Both sides of a robot's wrist are closed by cast aluminium lids on milled iron faces, and each joint needs a seal against dust and splashes to IP54. One side also has greased gears behind it. The rim to be sealed is 16 mm wide. Its outer edge follows a 113 mm radius about the tilt axis and a 110 mm radius about a point 275 mm behind it, joined by straight tangents. Eight M5 screws run along the middle of the rim: three round each end and one on each long side, placed alike above and below the centre line. On the geared side, ten 14.5 mm counterbores for the reducer's screws, on a 101 mm radius about the tilt axis, cut into the iron face under the rim. The lids come off for service. With two per robot we use 400 a year.

Grease on one side rules out a rubber that swells in oil, so the seal is NBR. Both faces are milled flat, and a 1 mm sheet is enough to fill what unevenness is left. The lid is drawn 0.85 mm off the iron, a squeeze of 15 %, but the screws will not reach that: a solid rubber band 16 times as wide as it is thick has little room to bulge, and would take some 10 MPa. Eight M5 screws at about 4 kN each press its 19,000 mm² with 1.7 MPa. That squeezes it by only 2 or 3 %, which fills milling marks and a waviness of a hundredth or two, and is pressure enough for soft rubber to keep out dust and splashes and to hold grease that is not under pressure.

It is cut as one closed ring the full 16 mm wide, so there is no joint to leak. The 5.5 mm screw holes lie in the middle of the band and leave 5.25 mm of rubber on each side, which keeps the seal unbroken inside the screws. On the geared side the reducer's counterbores reach out to a radius of 108.25 mm and open inward to the grease, so there the ring seals on the iron outside them. That strip is about 4 mm wide, and it joins the rubber inside the lid's screws in one unbroken line.

The screws mirror about the centre line, so the same ring turned over fits the other side, and one cutting file serves both. A laser cuts it from sheet. At 400 a year that avoids a press tool, and the ring is cheap enough to replace whenever a lid comes off.

CAD program (OpenSCAD, mm):

```openscad
// Wrist gasket.

$fn = 96;

CLEAR_5 = 5.5;
GASKET = 1;
FORK_R = 113;
FORK_REAR_R = 110;
FORK_REAR_X = -275;
FORK_RIM = 16;

eps = 0.01;

function polar(r, angle, centre = [0, 0]) = centre + r * [cos(angle), sin(angle)];

function cover_ring(inset) = [
    for (turn = [-90, 0, 90]) polar(FORK_R - inset, turn),
    for (turn = [100, 180, 260]) polar(FORK_REAR_R - inset, turn, [FORK_REAR_X, 0]),
    for (way = [1, -1]) [-146, way * ((FORK_R + FORK_REAR_R) / 2 - inset)]
];

COVER_SCREWS = cover_ring(FORK_RIM / 2);

// Two circles, about a and b, and the tangents between them.
module oval(a, a_r, b, b_r) {
    hull() {
        translate(a) circle(a_r, $fn = 360);
        translate(b) circle(b_r, $fn = 360);
    }
}

module wrist_oval(inset = 0) {
    oval([0, 0], FORK_R - inset, [FORK_REAR_X, 0], FORK_REAR_R - inset);
}

difference() {
    linear_extrude(GASKET) wrist_oval();

    translate([0, 0, -eps]) linear_extrude(GASKET + 2 * eps) {
        for (p = COVER_SCREWS) translate(p) circle(d = CLEAR_5);
        wrist_oval(FORK_RIM);
    }
}
```
